A moulded phenolic knob turns a thermostat's steel shaft. It needs a core that grips the shaft and can be released with a hex key for service.

- The shaft is 5.95 mm across, with a flat 2 mm from its axis. It reaches 11.5 mm into the knob, measured from the knob's rear face, and the flat runs all that way.
- An M4 x 6 set screw, entering from the knob's side, bears on the flat.
- Phenolic is pressed round the core in a hot mould, flush with its rear end. The knob's hub is 20 mm across and needs at least 2.5 mm of phenolic all round.
- The shaft's end must not touch the phenolic.
- Working torque is about 0.05 N m, in both directions.
- Make 500 a year.

A set screw tightened in phenolic would soon strip its thread, so the core's main task is to hold that thread. With a 6 mm bore and 14 mm outside, the wall is 4 mm, of which the knurl outside takes up to 0.4 mm. That leaves M4 3.6 / 0.7 = 5.1 full turns. The hub keeps 3 mm of phenolic round it.

I turn it from C360 brass, which cuts and taps cleanly and is unharmed by the hot mould. The outside is knurled so that the phenolic locks to it, as a smooth core could work loose and turn or pull out. I call for a diamond knurl of 0.8 mm pitch over the whole length, 14 mm across its crests, with 90 degree grooves, which are then 0.4 mm deep at most. The program draws the plain cylinder that touches the crests, and gives the knurl in a note. The load there is small: 0.05 N m / 0.007 m = 7 N.

The bore leaves the shaft 0.05 mm of play, enough to slide on by hand, and a 0.3 mm chamfer at the rear leads it in. The length is 12 mm, so the shaft stops 0.5 mm short of the phenolic. The tapped hole goes through one wall only, at mid-length, where the screw meets the flat well away from both ends.

CAD program (FreeCAD, mm):

```python
"""Temperature knob bush."""

import FreeCAD as App
import Part
from FreeCAD import Vector

X = Vector(1, 0, 0)
EDGE_BREAK = 0.3
SHAFT_D, DIAL_BUSH = 6, 14
BUSH_LENGTH = 12
SET_SCREW_AT = 6


def sleeve(outer, bore, length):
    ring = Part.makeCylinder(outer / 2, length)
    return ring.cut(Part.makeCylinder(bore / 2, length))


# Diamond knurl over the whole length: pitch 0.8, grooves of 90 degrees, outer is across the crests
outer = DIAL_BUSH
shaft = SHAFT_D

bush = sleeve(outer, shaft, BUSH_LENGTH)
bore_edge = [
    e for e in bush.Edges
    if isinstance(e.Curve, Part.Circle)
    and abs(e.CenterOfMass.z) < 1e-4
    and abs(e.Curve.Radius - shaft / 2) < 1e-4
]
bush = bush.makeChamfer(EDGE_BREAK, bore_edge)
bush = bush.cut(Part.makeCylinder(4 / 2, outer, Vector(0, 0, SET_SCREW_AT), -X))

result = bush
Part.show(result)
```
